- Takes the torque from a worm reducer to the sprocket of a rubber track.
- Datum: distance along the axis from the machine's middle, in mm.
- Reducer: hollow hub from 254 to 366, bore 25 H7, keyway 8 mm wide. Its own bearings place it, and it must take no thrust from the shaft.
- Ball bearing 25 × 52 × 15 from 463 to 478, fixed in the frame. It alone places the shaft endways.
- Sprocket hub from 478 to 532, bore 25, keyway 8 mm wide; it bears on the bearing's inner ring and must never work loose.
- Washer from 532 to 538, which bridges the hub's bore; on it an M16 × 1.5 castle nut from 538 to 557, slotted from 551.
- Room: from 225 to 580.
- Load: 149 N m, with 3.5 kN of track pull across the shaft at 515. Reverses often.
- Mud outside the bearing.
- Yearly need: 600.

C45 bar, turned, with milled key seats. The bores fix 25 mm, so I check that it is enough. The worst section is the inner end of the sprocket's key seat, at 486. Counted as 21 mm, it sees 3.5 kN × 29 mm = 102 N m in bending, or 112 MPa, and 82 MPa in shear. Together that is about 180 MPa, well below yield; fatigue at the seat is to be tested.

A 30 mm collar runs from 366.8 to 463. Its outer face is the bearing's shoulder, and the inner one stops 0.8 mm short of the reducer's hub. The shaft's inner end stands 0.8 mm beyond that hub and is tapped M8 for a retaining washer. So the hub floats and takes no thrust.

The bearing seat is 0.01 mm over size for a light press; the rest is 0.02 under, to slide. Outside, an M16 × 1.5 thread clamps sprocket hub and bearing ring, and a 4 mm cross hole takes a split pin.

The part in FreeCAD (millimetres):

```python
"""Drive shaft. z is the distance from the middle of the machine."""

import math

import FreeCAD as App
import Part
from FreeCAD import Vector

DRIVE_BEARING = (25, 52, 15)
JOURNAL_GRIP = 0.01
REDUCER_X = 310
SHAFT_D = 25
KEY_W = 8
KEY_SEAT = 4
HUB_HALF, SHAFT_FLOAT = 56, 0.8  # hollow hub of the worm wheel, and the shaft's end play in it
SHAFT_IN, SHAFT_END = REDUCER_X - HUB_HALF - SHAFT_FLOAT, 560
BEARING_X = 463
SPROCKET_HUB_X = BEARING_X + DRIVE_BEARING[2]
SPROCKET_HUB_L = 54
DRIVE_KEYS = [(REDUCER_X, 70), (SPROCKET_HUB_X + 28, 40)]  # x of the middle, length
SPLIT_PIN_X = 554
SPLIT_PIN_D = 4
SHAFT_RELIEF = 13.6


def slot(x, length, width, low, high):
    """A slot along the shaft with its middle at x, from low to high out through the key."""
    r = width / 2
    start, end = x - length / 2 + r, x + length / 2 - r
    edges = [
        Part.LineSegment(Vector(low, -r, start), Vector(low, -r, end)).toShape(),
        Part.Arc(Vector(low, -r, end), Vector(low, 0, end + r), Vector(low, r, end)).toShape(),
        Part.LineSegment(Vector(low, r, end), Vector(low, r, start)).toShape(),
        Part.Arc(Vector(low, r, start), Vector(low, 0, start - r), Vector(low, -r, start)).toShape(),
    ]
    return Part.Face(Part.Wire(edges)).extrude(Vector(high - low, 0, 0))


def turned(profile):
    """Feature: a profile of (diameter, z) or (diameter, z, chamfer) turned about the z axis."""
    spots, points = [Vector(p[0] / 2, 0, p[1]) for p in profile], []
    for k, here in enumerate(spots):
        near = (spots[k - 1], spots[(k + 1) % len(spots)])
        points += [here + (n - here).normalize() * profile[k][2] for n in near] if len(profile[k]) > 2 else [here]
    face = Part.Face(Part.makePolygon(points + points[:1]))
    return face.revolve(Vector(0, 0, 0), Vector(0, 0, 1), 360)


SPROCKET_HUB_END = SPROCKET_HUB_X + SPROCKET_HUB_L
SHAFT_NECK = (SPROCKET_HUB_END - 2, SPROCKET_HUB_END + 2)  # relief of the M16 x 1.5 thread
TAP_DEPTH = 20
DRILL_LEAD = 5


def tapped_end(d, core, z=0, depth=TAP_DEPTH):
    """The profile of a blind tapped hole in the end at z."""
    floor = z + depth + DRILL_LEAD
    return [(0, floor + core / 2 / math.tan(math.radians(70))), (core, floor), (core, z + depth), (d, z + depth), (d, z)]


slip, seat, collar, (neck, start) = SHAFT_D - 0.02, SHAFT_D + JOURNAL_GRIP, REDUCER_X + HUB_HALF + SHAFT_FLOAT, SHAFT_NECK
shaft = turned([*tapped_end(8, 6.8, SHAFT_IN), (slip, SHAFT_IN, 1), (slip, collar), (30, collar, 0.5), (30, BEARING_X, 0.5), (seat, BEARING_X), (seat, SPROCKET_HUB_X - 1), (slip, SPROCKET_HUB_X - 0.5),
                (slip, neck, 1), (SHAFT_RELIEF, neck), (SHAFT_RELIEF, start), (16, start), (16, SHAFT_END, 1.2), (0, SHAFT_END)])
for x, length in DRIVE_KEYS:
    shaft = shaft.cut(slot(x, length, KEY_W, SHAFT_D / 2 - KEY_SEAT, SHAFT_D))
shaft = shaft.cut(Part.makeCylinder(SPLIT_PIN_D / 2, 20, Vector(-10, 0, SPLIT_PIN_X), Vector(1, 0, 0)))

result = shaft
Part.show(result)
```
